The right flank, as seen from the front, of an upright guided vehicle needs a skin that keeps people away from a lift inside, yet lets them see it. 60 a year, orange. y is rearward from the drive axle, z from the floor.

- A frame inside has its outer face 347.5 from the centreline and carries M5 nuts, with heads 1 mm proud. At y −412: z 280, 545, 807, 1,070, 1,170. At y 30 and 432: z 280, 545, 807. At z 1,062: y −190, 140, 432. At y 30: z 1,170.
- The front shell ends at y −428.25, with its top at z 1,195.
- A scanner looks out below z 190.
- A height sensor at y 30, z 1,172 must stay covered.
- A 1.52 mm cap, about 30 wide, is welded flush inside the skin's upper edge, from y −374.5 to the rear opening. Behind the slope it lies on the frame's rail, whose top is at z 1,074.7. Its bends have an inside radius of 3.
- We bond a clear pane inside, over whatever people look through. It needs 10 mm of sheet all round.
- The vehicle ends at y 540. Its rear opening needs 225 on each side of the centreline.
- A stop button in a box 58 square faces rearward at z 980, between the opening and the corner.

The frame is welded, so its nuts may be 0.8 mm out.

One sheet of 1.52 mm DC01 covers the flank, turns the rear corner and ends at the opening. It is laser cut, its corner is rolled to 50 mm radius, and it is powder coated. At 60 a year this needs no tooling. The large radius is kinder to people in the aisle and stiffens the sheet.

At the opening, 225 mm from the centreline, a 15 mm return folds inwards. It stiffens the free edge and turns the cut edge away from hands.

The lower edge is at z 190, above the scanner's view. The upper edge stays at z 1,195 as far as y 75, past the height sensor, then slopes down to z 1,076, just over the frame's rail.

Four windows of 152 × 233 mm, closed by the pane, show the lift; the 48 mm bars between them keep the sheet stiff. Fifteen 6.6 mm holes for M5 screws allow the 0.8 mm of error. A 58 mm square opening in the rear face takes the button's box.

The part in FreeCAD (millimetres):

```python
"""Right wall."""

import math

import FreeCAD as App
import Part
from FreeCAD import Vector

SKIN = 1.52
TUBE = 25.4
SKIN_HOLE = 6.6  # for M5: the skins float 0.8 on frames that are drilled after welding
EDGE_BREAK = 0.3  # brushed off the cut edges of sheets that are too large to tumble
HALF_W = 350
HALF_L = 540
HEIGHT = 1195
CORNER_R = 50
BODY_Z = 190  # lower edge of the body, above the scanning gap
SLOPE = 57
SEAM_Y = -428
WALL_TOP_Y = 75
BAY_HALF = 225  # rear opening, with 25 for a finger beside the deck
RETURN_W = 15
WINDOW_Y, WINDOW_Z = -190, 731
WINDOW_W, WINDOW_H, MULLION = 152, 233, 48
WALL_SCREW_Y = -412
SCREW_ROWS, TOP_ROW = (280, 545, 807, 1070), 1170
RECESS_W = 58
WALL_STOP_X, WALL_STOP_Z = 264, 980  # at the loading end
POSTS_Y = (30, 432)
RAIL_ROW, RAIL_SCREWS_Y = 1062, (WINDOW_Y, 140, POSTS_Y[1])
SHOULDER_Z = RAIL_ROW + TUBE / 2 + SKIN


def grid(dx, dy, nx=2, ny=2, middle=(0, 0)):
    return [(middle[0] + dx * (i - (nx - 1) / 2), middle[1] + dy * (k - (ny - 1) / 2)) for i in range(nx) for k in range(ny)]


def deburred(blank, t):
    """A cut sheet with its outline and windows broken on both faces. Round holes stay square."""
    ends = (SEAM_Y + 0.25, HALF_L - RETURN_W)

    def is_bend_line(edge):
        return edge.BoundBox.ZLength > HEIGHT / 2 and all(abs(edge.CenterOfMass.y - y) > 0.01 for y in ends)

    cut = [e for e in blank.Edges if len(e.Vertexes) == 2 and abs(e.Length - t) > 0.01 and not is_bend_line(e)]
    return blank.makeChamfer(EDGE_BREAK, cut)


def rounded_line(points, radii):
    """The edges of an open line with an arc at each inner corner."""
    edges = []
    start = points[0]
    for before, corner, after, r in zip(points, points[1:], points[2:], radii):
        a = (before - corner).normalize()
        b = (after - corner).normalize()
        half = a.getAngle(b) / 2
        reach = r / math.tan(half)
        first, last = corner + a * reach, corner + b * reach
        middle = corner + (a + b).normalize() * (r / math.sin(half) - r)
        edges.append(Part.LineSegment(start, first).toShape())
        edges.append(Part.Arc(first, middle, last).toShape())
        start = last
    edges.append(Part.LineSegment(start, points[-1]).toShape())
    return edges


def rounded_box(size, corner, depth, r):
    """A box with its four edges of length depth rounded."""
    box = Part.makeBox(*size, corner)
    return box.makeFillet(r, [e for e in box.Edges if abs(e.Length - depth) < 0.01])


WALL_SCREWS = [(WALL_SCREW_Y, z) for z in (*SCREW_ROWS, TOP_ROW)] + [(y, z) for y in POSTS_Y for z in SCREW_ROWS[:3]] + [(y, RAIL_ROW) for y in RAIL_SCREWS_Y] + [(POSTS_Y[0], TOP_ROW)]
SHOULDER_Y = WALL_TOP_Y + (HEIGHT - SHOULDER_Z) / math.tan(math.radians(SLOPE))
WINDOWS = grid(WINDOW_W + MULLION, WINDOW_H + MULLION, middle=(WINDOW_Y, WINDOW_Z))
CAP_R = 3


def right_wall_blank():
    # folded section: along the outside, then back along the inside
    outer = [
        Vector(HALF_W, SEAM_Y + 0.25, BODY_Z),
        Vector(HALF_W, HALF_L, BODY_Z),
        Vector(BAY_HALF, HALF_L, BODY_Z),
        Vector(BAY_HALF, HALF_L - RETURN_W, BODY_Z),
    ]
    inner = [
        Vector(BAY_HALF + SKIN, HALF_L - RETURN_W, BODY_Z),
        Vector(BAY_HALF + SKIN, HALF_L - SKIN, BODY_Z),
        Vector(HALF_W - SKIN, HALF_L - SKIN, BODY_Z),
        Vector(HALF_W - SKIN, SEAM_Y + 0.25, BODY_Z),
    ]
    plan = rounded_line(outer, (CORNER_R, 2 * SKIN))
    plan.append(Part.LineSegment(outer[-1], inner[0]).toShape())
    plan += rounded_line(inner, (SKIN, CORNER_R - SKIN))
    plan.append(Part.LineSegment(inner[-1], outer[0]).toShape())
    wall = Part.Face(Part.Wire(plan)).extrude(Vector(0, 0, HEIGHT - BODY_Z))

    # side outline
    top = [
        Vector(0, -HALF_L, HEIGHT),
        Vector(0, WALL_TOP_Y, HEIGHT),
        Vector(0, SHOULDER_Y, SHOULDER_Z),
        Vector(0, HALF_L + 1, SHOULDER_Z),
    ]
    rest = Part.makePolygon([top[-1], Vector(0, HALF_L + 1, 0), Vector(0, -HALF_L, 0), top[0]])
    side = Part.Face(Part.Wire(rounded_line(top, (CAP_R + SKIN, CAP_R)) + rest.Edges))
    wall = wall.common(side.extrude(Vector(HALF_W + 1, 0, 0)))

    # windows, screw holes and the recess of the stop
    depth = HALF_W + 1
    cutters = [
        rounded_box((depth, WINDOW_W, WINDOW_H), Vector(0, y - WINDOW_W / 2, z - WINDOW_H / 2), depth, 5)
        for y, z in WINDOWS
    ]
    cutters += [Part.makeCylinder(SKIN_HOLE / 2, depth, Vector(0, y, z), Vector(1, 0, 0)) for y, z in WALL_SCREWS]
    cutters.append(
        rounded_box(
            (RECESS_W, 3 * SKIN, RECESS_W),
            Vector(WALL_STOP_X - RECESS_W / 2, HALF_L - 2 * SKIN, WALL_STOP_Z - RECESS_W / 2),
            3 * SKIN,
            8,
        )
    )
    return wall.cut(cutters).removeSplitter()


def make_right_wall():
    return deburred(right_wall_blank(), SKIN)


result = make_right_wall()
Part.show(result)
```
